- Five a year, for the left outer wing panel of a drone.
- Job: back the joint where the top and bottom skins meet along the leading edge, so both can be pressed on from outside while the glue sets.
- The panel's leading edge is straight and swept 4.7°. The panel is 1,110 mm wide, measured across the aircraft.
- Bottom skin: 1 mm plywood, turning up at the nose on an 11 mm outside radius.
- Top skin: 0.8 mm ABS, deeper at the root than at the tip. Its foam lining starts 12 mm behind the leading edge.
- Rib noses stand inside, and the strip is bonded to them.
- At the outer end the wing tip's spigot enters the panel by 14 mm.
- It stands in full sun.

Skins that meet at a leading edge have nothing behind them between ribs. A stiff strip with the right curve gives them a backing and a second glue face.

The section changes steadily from root to tip, so a bent sheet of constant shape won't fit. I form it in ABS over a raised tool. The tool side is then the inside, which sits on the ribs. ABS also matches the top skin, so both expand alike in the sun.

It is 0.8 mm thick and stands a 0.15 mm glue line under both skins. It reaches 9.5 mm back from the leading edge, which wraps the joint and ends clear of the foam at 12. Its length is 1,094 mm: it starts 2 mm from the root and stops short of the tip's spigot.

The part in FreeCAD (millimetres):

```python
"""Panel nose strip left."""

import math
import FreeCAD as App
import Part
from FreeCAD import Vector

SEAM = 0.09  # each skin stands back from a joint by half a glue line
BOND = 0.15  # glue line between the strip and each skin
WING_Z, NOSE_R = 828, 10  # flat underside, and the radius that turns it up into the leading edge
SKIN_R, SKIN_TURN = 11, 84.5  # the bottom skin's nose, as tight as the rolls bend it
TOP_WALL, BOTTOM_WALL = 0.8, 1.0
STRIP_T = 0.8
STRIP_REACH = 9.5
SPIGOT = 14
ROOT_Y = 530
PANEL_Y = 1640
WING_LE = 1000
PANEL_LE = 1092
BOX_X = 1272
ROOT_CAMBER, SPAR_Z = 42, 848  # camber at the panel's root, height at the rear spar
PANEL_CAMBER = 24


def sin(a):
    return math.sin(math.radians(a))


def cos(a):
    return math.cos(math.radians(a))


def steps(a, b, count):
    return [a + (b - a) * k / (count - 1) for k in range(count)]


def curve(points):
    spline = Part.BSplineCurve()
    spline.interpolate(Points=[Vector(p) for p in points], Parameters=[float(k) for k in range(len(points))])
    return spline


def ring(*runs):
    """A closed wire: a curve through each run of points, and straight lines between them."""
    edges = []
    for run, after in zip(runs, runs[1:] + runs[:1]):
        edges.append(curve(run).toShape())
        if (run[-1] - after[0]).Length > 1e-6:
            edges.append(Part.LineSegment(run[-1], after[0]).toShape())
    return Part.Wire(edges)


LE_Z = WING_Z + NOSE_R
CHORDWISE = [(1 - cos(a)) * 0.7 + 0.3 * (a / 90) ** 2 for a in steps(0, 90, 19)]
PANEL_SWEEP = math.degrees(math.atan((PANEL_LE - WING_LE) / (PANEL_Y - ROOT_Y)))


def foil_curve(x0, x1, camber, end, depth=0):
    """One side of an aerofoil's fixed part: from the leading edge at x0 to the height end at x1, depth under the skin."""
    def at(u):
        return Vector(x0 + (x1 - x0) * u, 2.82 * camber * math.sqrt(u) * (1 - u) * (1 - u / 4) + end * u, 0)

    points = [(x0 + depth, 0)]
    for u in CHORDWISE[1:]:
        way = (at(u + 1e-5) - at(u - 1e-5)).normalize()
        p = at(u) + (Vector(way.y, -way.x, 0) * depth if u < 0.999 else Vector(0, -depth / way.x, 0))
        points.append((p.x, p.y))
    return points


def wing_row(y):
    """Leading edge, camber and height at the rear spar."""
    t = (y - ROOT_Y) / (PANEL_Y - ROOT_Y)
    return WING_LE + (PANEL_LE - WING_LE) * t, ROOT_CAMBER + (PANEL_CAMBER - ROOT_CAMBER) * t, SPAR_Z


def wing_top(y, depth=0):
    le, camber, height = wing_row(y)
    return [Vector(x, y, LE_Z + max(z, SEAM)) for x, z in foil_curve(le, BOX_X - SEAM, camber, height - LE_Z, depth)]


PANEL_STATIONS = (ROOT_Y + 2 * SEAM, PANEL_Y - SEAM)
NOSE_REACH = SKIN_R * sin(SKIN_TURN)


def nose_strip_face(y, depth):
    """Two runs of points, so deep under the top skin's nose and under the bottom skin's bend."""
    skin, r = curve(wing_top(y, TOP_WALL + depth)), SKIN_R - BOTTOM_WALL - depth
    lower = [Vector(wing_row(y)[0] + NOSE_REACH - r * sin(a), y, WING_Z + SKIN_R - r * cos(a)) for a in steps(SKIN_TURN, 0, 7)]
    return [skin.value(skin.parameterAtDistance(u, skin.FirstParameter)) for u in steps(28, 3.5, 8)] + lower[:1], lower


def nose_strip(stations):
    sections = []
    for y in stations:
        top, lower = nose_strip_face(y, BOND)
        inner_top, inner_lower = nose_strip_face(y, BOND + STRIP_T)
        sections.append(ring(top, lower, inner_lower[::-1], inner_top[::-1]))
    return Part.makeLoft(sections, True, False, False, 8)


PANEL_STRIP = 2, PANEL_Y - ROOT_Y - SPIGOT  # its ends along the leading edge


def make_panel_nose_strip_right():
    leading_edge = App.Placement(Vector(WING_LE, ROOT_Y, LE_Z), App.Rotation(Vector(0, 0, 1), -PANEL_SWEEP))
    strip = nose_strip(steps(*PANEL_STATIONS, 5)).transformed(leading_edge.inverse().toMatrix())
    y0, y1 = PANEL_STRIP
    return strip.common(Part.makeBox(STRIP_REACH + 5, y1 - y0, 100, Vector(-5, y0, -50)))


result = make_panel_nose_strip_right().mirror(Vector(0, 0, 0), Vector(0, 1, 0))
Part.show(result)
```
